Before a match, a robot's intake is folded up by hand and has to stay there until a servo lets it fall. This part is the catch on that servo; one is needed a year. Take the servo's axis as datum. Its round horn is 20 mm across, with M3 threads 7 mm either side of the axis, on a line that points at the held shaft when shut. The shaft is a 9.525 mm hexagon, 11 mm over its corners, parallel to the axis and 79.4 mm from it. It pulls almost straight away from the servo, with about 2 N at rest and 20 N in a knock. A turn of 10 degrees must free it, and the pull must not be able to turn the servo.

The last demand shapes the hook. Its holding face is an arc about the servo's own axis, so the shaft's push points through that axis and has no lever to turn it. The arc's radius is 79.4 + 5.5 + 0.2 = 85.1 mm: shaft centre, half its corners, and play.

The arm runs 7.5 degrees to one side of the shaft, and the 7 mm wide hook curls back across it, ending some 6.5 mm past its centre. Ten degrees of turn draws the tip clear.

I print it solid in PETG, 6 mm thick and lying flat, so the pull runs along the layers. In a knock the hook's root bends with 20 N x 10.4 mm, about 4 MPa in a 6 x 7 mm section. Two 3.4 mm holes take the horn's screws.

The model, in build123d:

```python
"""Intake latch. About the servo's axis. The hook's face is an arc about that axis too, so the intake's weight cannot turn it."""

import math
from build123d import *

CUT = Mode.SUBTRACT


def polar(centre, radius, angle):
    return (centre[0] + radius * math.cos(math.radians(angle)), centre[1] + radius * math.sin(math.radians(angle)))


CLEAR = {3: 3.4, 4: 4.5, 5: 5.5, 2.9: 3.4, 3.5: 4}  # clearance holes
HEX = 9.525  # 3/8 inch hexagon
PITCH = 5


def pitch_radius(teeth):
    return teeth * PITCH / (2 * math.pi)


def belt_centres(belt, small, large):
    """The distance between two pulleys, from the teeth of belt and pulleys."""
    b = belt * PITCH - math.pi * (pitch_radius(small) + pitch_radius(large))
    return (b + math.sqrt(b * b - 8 * (pitch_radius(large) - pitch_radius(small)) ** 2)) / 4


HORN_D = 20
HORN_HOLES = [(7, 0), (-7, 0)]
LEVER_T = 6  # of whatever is screwed to a horn
INNER_MOUTH = (-168, 70)  # the axis about which the intake folds, in the robot's y and z, as is LATCH, the servo's axis
LARGE_TEETH = 22
SMALL_TEETH = 14
CHEEK_BELT = 46
CHEEK_L, CHEEK_ANGLE, CHEEK_SWING = belt_centres(CHEEK_BELT, SMALL_TEETH, LARGE_TEETH), 192, 89  # swung up, the intake lies within the starting size
STOP_PLAY = 0.4
LATCH = (-112, 172)
LATCH_W = 7
LATCH_HOOK = (-2, 7.5)
STOWED = Vector(polar(INNER_MOUTH, CHEEK_L, CHEEK_ANGLE - CHEEK_SWING)) - Vector(LATCH)
LATCH_R = STOWED.length + HEX / math.sqrt(3) + STOP_PLAY / 2


def holes(d, centres):
    with Locations(*centres):
        Circle(d / 2, mode=CUT)


def upward(face):
    return face if face.normal_at().Z > 0 else -face


def belt_runs(wheels, out):
    """The straight runs of a belt, out from its inner face. A wheel is (centre, radius), counter-clockwise; a negative radius bends the belt backward."""
    runs = []
    for (a, ra), (b, rb) in zip(wheels, wheels[1:] + wheels[:1]):
        normal = math.degrees(math.atan2(b[1] - a[1], b[0] - a[0]) + math.asin((ra - rb) / math.dist(a, b))) - 90
        runs.append((polar(a, ra + out, normal), polar(b, rb + out, normal), normal))
    return runs


def belt_outline(wheels, out):
    runs, edges = belt_runs(wheels, out), []
    for k, ((centre, radius), (start, end, normal)) in enumerate(zip(wheels, runs)):
        before, sense = runs[k - 1], math.copysign(1, radius)
        middle = before[2] + sense * (sense * (normal - before[2]) % 360) / 2
        edges += [Edge.make_three_point_arc(before[1], polar(centre, radius + out, middle), start), Edge.make_line(start, end)]
    return upward(Face(Wire(edges)))


middle = LATCH_R + LATCH_W / 2
with BuildPart() as hook:
    with BuildSketch():
        add(belt_outline([((0, 0), HORN_D / 2 + 1), (polar((0, 0), middle, LATCH_HOOK[1]), LATCH_W / 2 + 0.2)], 0))
        SlotArc(Edge.make_three_point_arc(*[polar((0, 0), middle, a) for a in (LATCH_HOOK[0], 0, LATCH_HOOK[1])]), LATCH_W)
        holes(CLEAR[3], HORN_HOLES)
    extrude(amount=LEVER_T)

result = hook.part
```
